This plate closes the outside of a right-handed, 100 mm mecanum wheel and holds the outer ends of its eight roller axles. Distances are from the wheel's middle plane. The 55.9 mm hub ends at 17 mm, with eight M4 threads on a 40 mm circle and a 0.5 mm wear plate on its face, whose 11.5 mm middle hole lets grease through to the gears. The axle lines cross a 79 mm circle in the middle plane, each at the angle of one M4 thread, at 45 degrees to the wheel's axis and square to the radius; seen from outside, their outer ends lean counter-clockwise. Along each line, from the roller's middle: tread 21 mm thick, 13.2 mm at its end at 26 mm; core to 26.6 mm; washer 10 x 0.5 mm; 6 mm axle to 31 mm, with an M3 flanged screw. A 27.6 mm grease cap with an O-ring sits in the centre on one M4 screw. One axle end presses with up to 990 N towards the wheel's axis. Dry rooms; 60 a year.

Eight skewed seats must agree with the hub's axis. I turn the plate from 6061-T6, then mill the seats on a 45 degree angle plate, indexing eight times from the inside for pockets, recesses and holes, and eight times from the outside for the notches.

The plate is 97 mm across, so the rollers stand 1.5 mm proud. Its rim is 10.5 mm thick. A 56 mm pilot, 2 mm deep, slips over wear plate and hub.

Each seat has a tapered pocket, 15 mm wide at its floor, which clears the tread by at least 0.7 mm. Then come a recess for the washer, a 6.02 mm hole and a notch for the screw. The hole guides the axle for 3.75 mm: 990 / (6 x 3.75) = 44 MPa. Metal is thin towards the rim, but the load presses the other way.

The face screws' heads sink into 4.2 mm counterbores. In the middle are the cap's bore, its M4 thread and two 2 mm grease holes.

The part in build123d (millimetres):

```python
"""Outer plate right."""

import math
from typing import NamedTuple
from build123d import *

WHEEL_D = 100
ROLLERS = 8
ROLLER_ANGLE = 45
ROLLER_D = 21
ROLLER_L = 52
ROLLER_CIRCLE = WHEEL_D - ROLLER_D
CORE_LIP_T = 0.6
CORE_END = ROLLER_L / 2 + CORE_LIP_T
WASHER_D, WASHER_T, WASHER_SUNK, ROLLER_FLOAT = 10, 0.5, 0.3, 0.15
ROLLER_SEAT = CORE_END + ROLLER_FLOAT + WASHER_T
POCKET_D, POCKET_TAPER, POCKET_L, POCKET_FLOOR = 15, 12, 17, ROLLER_SEAT - WASHER_SUNK
NOTCH_D, AXLE_END = 9.5, 31
AXLE_D = 6  # h6, as the shafting is sold
AXLE_HOLE = AXLE_D + 0.02
PLATE_D, PLATE_IN, PLATE_OUT = 97, 15.5, 26
RECESS_D, RECESS_Z, FACE_CIRCLE, FACE_SEAT = 64, 24.5, 40, 20.3
CAP_D = 27.7
CAP_Z = 21.5
GREASE_CIRCLE, GREASE_D = 9, 2
WEAR_T = 0.5
HUB_D = 56
HUB_END = 17
PITCH = {2.5: 0.45, 3: 0.5, 4: 0.7, 5: 0.8, 6: 1}
TAP_DRILL = {2.5: 2.05, 3: 2.5, 4: 3.3, 5: 4.2, 6: 5}
CLEARANCE = {2.5: 2.9, 3: 3.4, 4: 4.5, 5: 5.5, 6: 6.6}
COUNTERBORE = {4: 7.5, 5: 9.5}
DOWN = (0, 0, -1)
ON_BASE = (Align.CENTER, Align.CENTER, Align.MIN)
HANGING = (Align.CENTER, Align.CENTER, Align.MAX)


class Drilling(NamedTuple):
    """A hole from 'at' along 'along': drilled to d, then tapped, countersunk or counterbored."""
    at: tuple
    along: tuple
    d: float
    depth: float
    through: bool = True
    tap: float = 0
    tap_depth: float = 0
    sink: float = 0
    bore: float = 0
    bore_depth: float = 0


def tapped(at, along, size, length, through=False):
    return Drilling(at, along, TAP_DRILL[size], length if through else length + 3 * PITCH[size], through, size, length)


def counterbored(at, along, size, depth, bore_depth):
    return Drilling(at, along, CLEARANCE[size], depth, bore=COUNTERBORE[size], bore_depth=bore_depth)


def alike(holes):
    """The holes, sorted into patterns of the same sizes."""
    patterns = {}
    for hole in holes:
        patterns.setdefault(hole[2:], []).append(hole)
    return list(patterns.values())


def drill(holes):
    """Cuts the holes into the part that is being built."""
    for pattern in alike(holes):
        hole = pattern[0]
        with Locations(*[Plane(each.at, z_dir=each.along) for each in pattern]):
            Cylinder(hole.d / 2, hole.depth, align=ON_BASE, mode=Mode.SUBTRACT)
            if hole.tap:
                Cylinder(hole.tap / 2, hole.tap_depth, align=ON_BASE, mode=Mode.SUBTRACT)
            if hole.sink:
                Cone(hole.sink / 2, hole.d / 2, (hole.sink - hole.d) / 2, align=ON_BASE, mode=Mode.SUBTRACT)
            if hole.bore:
                Cylinder(hole.bore / 2, hole.bore_depth, align=ON_BASE, mode=Mode.SUBTRACT)


def polar(radius, degrees):
    return radius * math.cos(math.radians(degrees)), radius * math.sin(math.radians(degrees))


def circle_of(diameter, count, z, first=0):
    return [(*polar(diameter / 2, first + 360 * k / count), z) for k in range(count)]


def chamfered(corners):
    """The outline through corners (r, z) or (r, z, chamfer)."""
    points = []
    for k, (r, z, *size) in enumerate(corners):
        if not size:
            points.append((r, z))
            continue
        for near in (corners[k - 1], corners[(k + 1) % len(corners)]):
            share = size[0] / math.hypot(near[0] - r, near[1] - z)
            points.append((r + (near[0] - r) * share, z + (near[1] - z) * share))
    return points


def half_section(corners, plane=Plane.XZ):
    with BuildSketch(plane) as section:
        Polygon(*chamfered(corners), align=None)
    return section.sketch


def roller_place(k, hand):
    """Roller k in its wheel, z along its axle; hand is 1 for a right-handed wheel and -1 for a left-handed one."""
    return Rot(0, 0, 360 * k / ROLLERS) * Pos(ROLLER_CIRCLE / 2, 0, 0) * Rot(-ROLLER_ANGLE * hand, 0, 0)


def cut_roller_seats(hand, end):
    """For one end of each axle: the roller's tapered pocket, the washer's recess, the reamed hole and the screw's notch."""
    mouth = POCKET_D / 2 + POCKET_L * math.tan(math.radians(POCKET_TAPER))
    ends = [roller_place(k, hand) * Rot(0 if end > 0 else 180, 0, 0) for k in range(ROLLERS)]
    with Locations(*[place * Pos(0, 0, POCKET_FLOOR) for place in ends]):
        Cone(mouth, POCKET_D / 2, POCKET_L, align=HANGING, mode=Mode.SUBTRACT)
        Cylinder(WASHER_RECESS_D / 2, WASHER_SUNK, align=ON_BASE, mode=Mode.SUBTRACT)
        Cylinder(AXLE_HOLE / 2, POCKET_L, align=ON_BASE, mode=Mode.SUBTRACT)
    with Locations(*[place * Pos(0, 0, AXLE_END) for place in ends]):
        Cylinder(NOTCH_D / 2, POCKET_L, align=ON_BASE, mode=Mode.SUBTRACT)


WASHER_RECESS_D, PILOT_FLOOR = WASHER_D + 0.1, HUB_END + WEAR_T
OUTER_PLATE = [(0, PILOT_FLOOR), (HUB_D / 2, PILOT_FLOOR), (HUB_D / 2, PLATE_IN, 0.3), (PLATE_D / 2, PLATE_IN, 0.5), (PLATE_D / 2, PLATE_OUT, 1),
               (RECESS_D / 2, PLATE_OUT, 0.5), (RECESS_D / 2, RECESS_Z), (CAP_D / 2, RECESS_Z, 0.4), (CAP_D / 2, CAP_Z), (0, CAP_Z)]
FACE_HOLES = [counterbored(at, DOWN, 4, RECESS_Z - PILOT_FLOOR, RECESS_Z - FACE_SEAT) for at in circle_of(FACE_CIRCLE, ROLLERS, RECESS_Z)]
CAP_HOLES = [tapped((0, 0, CAP_Z), DOWN, 4, CAP_Z - PILOT_FLOOR, through=True),
             *[Drilling(at, DOWN, GREASE_D, CAP_Z - PILOT_FLOOR) for at in circle_of(GREASE_CIRCLE, 2, CAP_Z)]]
hand = 1

with BuildPart() as plate:
    revolve(half_section(OUTER_PLATE), Axis.Z)
    drill(FACE_HOLES + CAP_HOLES)
    cut_roller_seats(hand, 1)

result = plate.part
```
